A robot's waist is stopped at each end of its swing when a flat steel blade, 27 mm wide, presses a cushion against the flank of a cast iron lug with up to 5.4 kN. Measured from the edge between the lug's flat top and that flank, the blade first touches 12 mm out and covers everything from 18 mm below the top upward; the roof of a box lies 23 mm below the top, and the turret sweeps past 7 mm above it. The lug stands 37 mm out of a drum along the flank and is 26 mm thick, with a second cushion on its other flank, and its top has two M3 threads for each, 7 mm in from the edge, 12 mm apart and centred 14 mm from the lug's free end. The blade stops with its middle 2.6 mm nearer the drum than theirs. There is coolant and oil about, and 600 cushions are needed a year.

This is a short, heavily loaded pad, so I take NBR of 90 Shore A, which also stands oil, and mould it. The pad is 12 mm thick, as the blade's position asks, and 26 mm wide. The blade stands 2.6 mm off the pad's middle and leaves 2 mm bare toward the lug's free end, so it bears on 24 x 21 mm and the pressure is 5,400 / 504 ≈ 10.7 MPa.

Glue on a painted casting would be hard to renew, so the pad is L-shaped: a 3 mm flap folds over the lug's top and takes two M3 button screws through 3.4 mm holes. Their heads end about 4.7 mm above the top, under the turret's 7. The flap reaches 12 mm in, so two of them fit on the 26 mm lug with 2 mm between.

The pad hangs 22 mm down the flank and clears the roof by 1 mm. Its sides have 1.2° of draft to leave the mould.

The part in build123d (millimetres):

```python
"""Waist buffer."""

from typing import NamedTuple
from build123d import *

PITCH = {3: 0.5, 4: 0.7, 5: 0.8, 6: 1, 8: 1.25, 10: 1.5, 16: 2}
CLEAR = {3: 3.4, 4: 4.5, 5: 5.5, 6: 6.6, 8: 9, 10: 11, 16: 18}
DRAFT = 1.2
AXES = {"+X": (1, 0, 0), "-X": (-1, 0, 0), "+Y": (0, 1, 0), "-Y": (0, -1, 0), "+Z": (0, 0, 1), "-Z": (0, 0, -1)}
CENTRE = [(0, 0)]


class Holes(NamedTuple):
    """Like holes in a face that looks toward `up` at `level`; spots are the two other coordinates, in x, y, z order."""
    up: str
    level: float
    spots: list
    d: float
    depth: float
    kind: str = "drill"  # drill, tap, ream, seat (a bored recess with a lead-in) or eye (one without)
    sink: tuple = ()  # counterbore above the level: diameter, height
    fine: float = 0  # pitch of a fine thread
    splay: tuple = ()  # the holes lean away from the face's centre: degrees, and how far beyond the level they start

    @property
    def pitch(self):
        return self.fine or PITCH[self.d]

    def from_behind(self, beyond):
        """The same bore as its far end sees it, carried on past its mouth."""
        way = int(self.up[0] + "1")
        return self._replace(up=("-" if way > 0 else "+") + self.up[1], level=self.level - way * self.depth, depth=self.depth + beyond, kind="eye")

    def points(self):
        k = "XYZ".index(self.up[1])
        return [(*spot[:k], self.level, *spot[k:]) for spot in self.spots]

    def places(self):
        if not self.splay:
            return [Plane(p, z_dir=AXES[self.up]).location for p in self.points()]
        (angle, start), centre = self.splay, self._replace(spots=CENTRE).points()[0]
        return [Plane(p, Vector(p) - centre, AXES[self.up]).location * Rot(0, angle, 0) * Pos(0, 0, start) for p in self.points()]


WAIST_BUFFER = (26, 25)
BUFFER_T, FLAP_L, FLAP_T, FLAP_SPOTS = 12, 12, 3, [(-7, -6), (-7, 6)]


def across(axis, level, at=(0, 0)):
    """The plane that looks toward `axis` at `level`, with its origin over `at`; on planes across y, local x is x."""
    origin = Holes(axis, level, [at], 0, 0).points()[0]
    return Plane(origin, x_dir=(0, 1, 0) if axis[1] == "X" else (1, 0, 0), z_dir=AXES[axis])


def buffer(width, height):
    with BuildPart() as rubber:
        with BuildSketch(across("-Z", FLAP_T, (BUFFER_T / 2, 0))):
            RectangleRounded(BUFFER_T, width, 2)
        extrude(amount=height, taper=DRAFT)
        with BuildSketch(across("-Z", FLAP_T, ((BUFFER_T - FLAP_L) / 2, 0))):
            RectangleRounded(BUFFER_T + FLAP_L, width, 2)
        extrude(amount=FLAP_T, taper=DRAFT)
        with Locations(*FLAP_SPOTS):
            Hole(CLEAR[3] / 2)
    return rubber.part


result = buffer(*WAIST_BUFFER)
```
